A gas strut holds a mower's hood open, and this piece anchors its lower end on the frame's front cross beam, a 38.1 mm square tube with 5 mm corners. Taking the strut's lower pivot as datum, the beam's top is 30 mm below and its rear face 6 mm ahead; the strut's middle plane is 10 mm from the face against which its shoulder screw seats, and that screw has an M6 thread 11 mm long. The strut pushes down with 400 N, between 2° and 9° from upright as the hood moves, in dust and rain. One goes into each mower, 300 a year.

The pivot lies behind the beam, so the foot has to stand on the beam's top and lean out over its edge. A single laser-cut block of 12.7 mm S235 does this, welded on. The thickness comes from the screw: its 11 mm thread fits wholly inside a tapped M6 hole.

The base reaches 20 mm forward over the beam, of which 15 mm lies on the flat before the corner radius. The outline runs 12 mm behind the pivot's axis and as far above it, with rounded corners.

The strut pushes off-centre. From its middle plane to the middle of the plate is 10 + 6.35 = 16.4 mm, so 400 N bends the root with 6.5 N m. Over the 15 mm flat that makes 6,500 / 403 = 16 MPa. The overhang behind the beam adds about as much again, and the sum is still small.

The model, in OpenSCAD:

```openscad
// Strut foot.

$fn = 96;

HEAVY = 12.7;
BEAM = 38.1;
BEAM_Z = 203;
BEAM_TOP = BEAM_Z + BEAM / 2;
FRONT_Y = -522;
NOSE_Y = FRONT_Y + BEAM;
STRUT_FOOT = [-478, 252];

y = STRUT_FOOT[0];
z = STRUT_FOOT[1];

toe = [NOSE_Y - 20 - y, BEAM_TOP - z];
half = 12;      // from the hole to the back, the top and the top's front corner
heel_r = 6;
top_r = 10;
lean = atan2(-half - toe[0], half - toe[1]);    // of the front edge, from upright

function arc(centre, r, from, to, steps = 24) = [
    for (k = [0:steps])
        let (a = from + (to - from) * k / steps)
            centre + r * [cos(a), sin(a)]
];

module outline() {
    polygon(concat(
        [toe],
        arc([half - heel_r, toe[1] + heel_r], heel_r, -90, 0),
        arc([half - top_r, half - top_r], top_r, 0, 90),
        arc([-half + top_r * tan((90 - lean) / 2), half - top_r], top_r, 90, 180 - lean)
    ));
}

rotate([90, 0, 90])
    linear_extrude(HEAVY)
        difference() {
            outline();
            circle(3);
        }
```
